A hinged cabinet hood needs a side member to carry its panes and touchscreen. Points are (forward, up) in mm from the cabinet's rear face at the floor.

- Roof pane's underside: radius 1,594 about (515, 278.5). Front pane's inner face: 1,024 forward.
- Five cross bars butt against it, each with two M4 threads 14 mm apart along the pane, centred at (210, 1,836.5), (599.3, 1,863.9), (981.4, 1,796.1), (1,017.7, 1,152), (1,017.7, 1,730).
- Gas spring, 190 N: M5 at (450, 1,844). Bending there reaches 30 N m.
- M4 screws of the screen's carrier: (988, 1,440), (988, 1,660).
- M3 posts: (431.5, 1,847.6), (726.1, 1,835.6), (1,007, 1,162), (1,007, 1,465), (1,007, 1,765). M3 switch screws: (980, 1,509), (980, 1,531).
- Shut, it rests on a buffer at (972.5, 1,368).
- 240 a year.

Everything attaches in one plane, so the rib is a flat plate. Laser-cut 6061-T6, 4.76 mm thick, keeps the lifted weight low and still takes threads.

Its outer edge follows both panes. Under the roof it is 45 mm deep. At the gas spring, 30 N m gives 30,000 / (4.76 x 45² / 6) = 19 MPa, far below what the alloy bears; the depth is there for stiffness, so the panes stay in line.

The front leg is 51.5 mm wide, which puts its rear edge at 972.5 mm, exactly on the buffer. Leg and arch meet in a 40 mm radius, because bending turns the corner there.

The bars bring their own threads, so the rib has ten 4.5 mm clearance holes for them and one of 5.5 mm for the spring's screw. The screen's carrier, posts and switch screw into threads tapped in the plate: two M4 and seven M3. Powder coat follows.

The model, in build123d:

```python
"""Hood rib."""

import math
from build123d import *

T_CASE = 1.52
T_LINK = 4.76
HALF_INCH = 12.7
CLEAR = {2: 2.4, 3: 3.4, 4: 4.5, 5: 5.5, 6: 6.6}  # ISO 273 clearance holes


def grid(us, vs):
    return [(u, v) for u in us for v in vs]


def both(size, middle=0):
    return (middle - size, middle + size)


DEPTH = 1030
HOOD_Z = 1130
ARCH, ARCH_R = (DEPTH / 2, 278.5), 1600  # centre (y, z) and radius of the roof's acrylic
PANE = 6
STRIP_RADII = (ARCH_R - PANE - 45, ARCH_R - PANE - 0.3)  # the strips under the roof's edges
STRIP_SCREWS = grid([PANE + 17], (1162, 1465, 1765))
BUFFER_D = 15
FRONT_BUFFER = (965, 1368)
FRONT_SWITCH = (963, 1520)
SWITCH_PITCH = 22
FRONT_ACTUATOR = (980, FRONT_SWITCH[1])
HINGE_Y = 190
HINGE_HIGH = 5
HINGE_SCREW = 18
COVER_R = ARCH_R + T_CASE
RIB_DEEP = 45
RIB_Y = FRONT_BUFFER[0] + BUFFER_D / 2
BAR_T = HALF_INCH
BAR_SCREW = 7
BAR_ZS = (1152, 1730)
RIB_PIN = (450, 1844)
SCREEN_Y = (1002, DEPTH + T_CASE)
BACK_SCREWS = grid([SCREEN_Y[0] - 14], (1440, 1660))


def slope(y):
    """Degrees from the crown to the place on the roof above y."""
    return math.degrees(math.asin((y - ARCH[0]) / ARCH_R))


def on_arch(degrees, radius):
    """A place on the roof: z points outward, y along the roof to the front."""
    return Pos(0, *ARCH) * Rot(-degrees, 0, 0) * Pos(0, 0, radius)


def side_view(place, y=0, z=0):
    return tuple((place * Pos(0, y, z)).position)[1:]


LEAF_ANGLES = both(math.degrees(math.atan(HINGE_SCREW / (COVER_R + HINGE_HIGH))), slope(HINGE_Y))
BAR_ANGLES = (LEAF_ANGLES[1], slope(600), slope(985))
BAR_PLACES = [on_arch(angle, ARCH_R - PANE - 0.05) for angle in BAR_ANGLES] + [Pos(0, DEPTH - PANE, z) * Rot(-90, 0, 0) for z in BAR_ZS]
RIB_SCREWS = [side_view(place, y, -BAR_T / 2) for place in BAR_PLACES for y in both(BAR_SCREW)]
ROOF_STRIP_SCREWS, ARCH_STRIP_SCREWS = ([side_view(on_arch(slope(y), sum(STRIP_RADII) / 2)) for y in ys] for ys in ((45, 105, 170), (430, 730)))
FRONT_STRIP_SCREWS = ARCH_STRIP_SCREWS + [(DEPTH - y, z) for y, z in STRIP_SCREWS]
CUT = Mode.SUBTRACT
WAYS = {"+X": (1, 0, 0), "-X": (-1, 0, 0), "+Y": (0, 1, 0), "-Y": (0, -1, 0), "+Z": (0, 0, 1), "-Z": (0, 0, -1)}
ORIGIN = [(0, 0)]


def plane(axis, at):
    return {"X": Plane.YZ.offset(at), "Y": Plane.XZ.offset(-at), "Z": Plane.XY.offset(at)}[axis]


def pull(sketch, axis, span, mode):
    extrude(sketch.sketch, amount=abs(span[1] - span[0]), dir=WAYS["+" + axis], mode=mode)


def pads(axis, span, size, places=ORIGIN, radius=0, mode=Mode.ADD):
    """Rectangles, with round corners if a radius is given."""
    with BuildSketch(plane(axis, min(span))) as sketch:
        with Locations(*places):
            RectangleRounded(*size, radius) if radius else Rectangle(*size)
    pull(sketch, axis, span, mode)


def panel(axis, span, us, vs, radius=0, mode=Mode.ADD):
    pads(axis, span, (us[1] - us[0], vs[1] - vs[0]), [(sum(us) / 2, sum(vs) / 2)], radius, mode)


def rounds(axis, span, d, places=ORIGIN, mode=Mode.ADD):
    with BuildSketch(plane(axis, min(span))) as sketch:
        with Locations(*places):
            Circle(d / 2)
    pull(sketch, axis, span, mode)


def holes(axis, span, d, places=ORIGIN):
    rounds(axis, span, d, places, CUT)


def switch_screws(place):
    """Those of an upright safety switch or its actuator."""
    return grid(place[:1], both(SWITCH_PITCH / 2, place[1]))


def under_roof(t, ys, low, radii, leg_y):
    """A flat band that follows the roof between two radii, and runs down the front from leg_y on."""
    panel("X", (0, t), ys, (low, 1900))
    rounds("X", (0, t), 2 * radii[1], [ARCH], Mode.INTERSECT)
    with BuildSketch(plane("X", 0)) as inside:
        with Locations(ARCH):
            Circle(radii[0])
        Rectangle(2 * leg_y, 4000, mode=Mode.INTERSECT)
    pull(inside, "X", (0, t), CUT)


across, outer = (0, T_LINK), ARCH_R - PANE
with BuildPart() as rib:
    under_roof(T_LINK, (HINGE_Y + 5, DEPTH - PANE), HOOD_Z + 5, (outer - RIB_DEEP, outer), RIB_Y)
    fillet(rib.edges().filter_by(Axis.X).sort_by_distance((0, RIB_Y, ARCH[1] + outer - 110))[0], 40)
    holes("X", across, CLEAR[4], RIB_SCREWS)
    holes("X", across, CLEAR[5], [RIB_PIN])
    holes("X", across, 4, BACK_SCREWS)
    holes("X", across, 3, switch_screws(FRONT_ACTUATOR) + FRONT_STRIP_SCREWS)

result = rib.part
```
